Three of these discs make the whole reduction in a 59:1 gear stage. Each swings on an eccentric with a throw of 0.7 and rolls inside 60 fixed pins, 4 mm thick, on a 115 circle. All sizes are from the disc's own centre unless I say otherwise.

In its middle runs a roller cage, 56 outside and 10.6 wide, directly on the disc. Nine rollers of 16, on an 84 circle round the main axis, pass through and carry the turning out. The discs stand 120° apart in throw, at 11 mm pitch along the axis, and must be one part number that can't be fitted wrongly.

The worst-placed disc passes 310 N m at peak, and its cage 7.8 kN. Play at the lobes may be a few thousandths. It runs in grease. We need 6,000 a year, and our grinders have plain wheels only.

Lobes, bore and holes all carry rolling contact, so the disc is 100Cr6 at 60 HRC. Hardening moves the shape by more than the play allows, so it is milled with stock on and ground afterwards.

With 60 pins the disc has 59 lobes. A plain wheel can't plunge a whole lobe, so each flank is made of a straight and two arcs lying close to the true curve, with 0.002 of play. The wheel needs somewhere to run out, which gives the 3.2 relief at every root. The tips end in a plain land. No pin needs to bear on either.

The roller holes are 16 plus twice the throw plus 0.002, or 17.402. That leaves 3.7 mm to the roots and 5.3 to the bore. Both 60 and 9 divide by three, so the same disc fits at all three angles. A 3 mm hole opposite the throw shows the fitter which way round it goes; turned otherwise, it won't enter. At 10.8 thick, neighbouring discs clear by 0.2, and lead-ins of 0.3 help the rollers and cage in.

The model, in FreeCAD:

```python
"""Cycloid disc."""

import math

import FreeCAD as App
import Part
from FreeCAD import Vector

LOBES = 59
THROW = 0.7
GRADE = 0.002  # ring pins, rollers and cages are sorted in steps of this, and picked to suit each set of discs
PIN_PCD = 115
PIN_D = 4
LOBE_PLAY = GRADE
FLANK_SHARES = (0.14, 0.3, 0.45)  # shares of a lobe from its valley: where the flank's straight and its two arcs end
ROOT_D, ROOT_UNDERCUT = 3.2, 0.1  # the wheel runs out into a relief, which no pin touches
DISC_T = 10.8
DISC_BORE = 56
INDEX_D, INDEX_R = 3, 46  # each disc goes in with this hole opposite its eccentric's throw, three rollers on from the last
LEAD_IN = 0.3
DRIVE_PINS = 9
DRIVE_PCD = 84
ROLLER_D = 16
DISC_HOLE = ROLLER_D + 2 * THROW + GRADE


def polar(radius, angle):
    return Vector(radius * math.cos(math.radians(angle)), radius * math.sin(math.radians(angle)), 0)


def pattern(diameter, count):
    return [polar(diameter / 2, 360 * k / count) for k in range(count)]


def rotated(point, angle):
    return polar(math.hypot(point.x, point.y), math.degrees(math.atan2(point.y, point.x)) + angle)


DRIVE_PLACES = pattern(DRIVE_PCD, DRIVE_PINS)


def turned(outline):
    """A solid turned about Z from an outline of diameters and heights."""
    points = [Vector(d / 2, 0, z) for d, z in outline]
    section = Part.Face(Part.makePolygon(points + points[:1]))
    return section.revolve(Vector(0, 0, 0), Vector(0, 0, 1), 360)


def lobe_point(share):
    """The disc's rim, share lobes on from the valley at +x: an epitrochoid, less a pin's radius."""
    t, pins, radius = 2 * math.pi * share / LOBES, LOBES + 1, PIN_PCD / 2
    normal = Vector(radius * math.cos(t) - THROW * pins * math.cos(pins * t), radius * math.sin(t) - THROW * pins * math.sin(pins * t), 0)
    normal.normalize()
    point = Vector(radius * math.cos(t) - THROW * math.cos(pins * t), radius * math.sin(t) - THROW * math.sin(pins * t), 0)
    return point - normal * (PIN_D / 2 + LOBE_PLAY)


def lobe_way(share):
    way = lobe_point(share + 1e-4) - lobe_point(share - 1e-4)
    way.normalize()
    return way


def arc_points(steps):
    """Points along the flank's two arcs, with so many steps to each."""
    shares = [low + (high - low) * k / steps for low, high in zip(FLANK_SHARES, FLANK_SHARES[1:]) for k in range(steps)]
    return [lobe_point(share) for share in (*shares, FLANK_SHARES[-1])]


def flank_points():
    """The root's centre, and the flank beside it: its foot, a straight past the turning point, and two arcs on to the tip's land."""
    arc = arc_points(2)
    way, radius = lobe_way(FLANK_SHARES[0]), ROOT_D / 2
    centre = Vector(arc[0].x + (radius - ROOT_UNDERCUT - arc[0].y * way.x) / way.y, 0, 0)
    foot = arc[0] + way * ((centre - arc[0]).dot(way) + math.sqrt(radius**2 - (radius - ROOT_UNDERCUT) ** 2))
    return [centre, foot, *arc]


ROOT_AT, *FLANK = flank_points()
TIP_R, LOBE_ANGLE = FLANK[-1].Length, 360 / LOBES
DISC_RACE = [(DISC_BORE + 2 * LEAD_IN, 0), (DISC_BORE, LEAD_IN), (DISC_BORE, DISC_T - LEAD_IN), (DISC_BORE + 2 * LEAD_IN, DISC_T)]
INDEX_AT = Vector(-INDEX_R, 0, 0)

# The flanks are generated by a flat wheel instead of a formed one, so the roots are relieved and the tips have a land
rim = []
for k in range(LOBES):
    falling, rising = ([rotated(Vector(p.x, hand * p.y, 0), k * LOBE_ANGLE) for p in FLANK] for hand in (-1, 1))
    rim += [
        Part.Arc(falling[5], falling[4], falling[3]),
        Part.Arc(falling[3], falling[2], falling[1]),
        Part.LineSegment(falling[1], falling[0]),
        Part.Arc(falling[0], polar(ROOT_AT.x - ROOT_D / 2, k * LOBE_ANGLE), rising[0]),
        Part.LineSegment(rising[0], rising[1]),
        Part.Arc(rising[1], rising[2], rising[3]),
        Part.Arc(rising[3], rising[4], rising[5]),
        Part.Arc(rising[5], polar(TIP_R, (k + 0.5) * LOBE_ANGLE), rotated(falling[5], LOBE_ANGLE)),
    ]
disc = Part.Face(Part.Wire([curve.toShape() for curve in rim])).extrude(Vector(0, 0, DISC_T))

bore = turned([(0, 0), *DISC_RACE, (0, DISC_T)])
drive_hole = turned([(0, 0), (DISC_HOLE, 0), (DISC_HOLE, DISC_T - LEAD_IN), (DISC_HOLE + 2 * LEAD_IN, DISC_T), (0, DISC_T)])
index_hole = Part.makeCylinder(INDEX_D / 2, DISC_T, INDEX_AT)
disc = disc.cut([bore, *[drive_hole.translated(place) for place in DRIVE_PLACES], index_hole])

result = disc
Part.show(result)
```
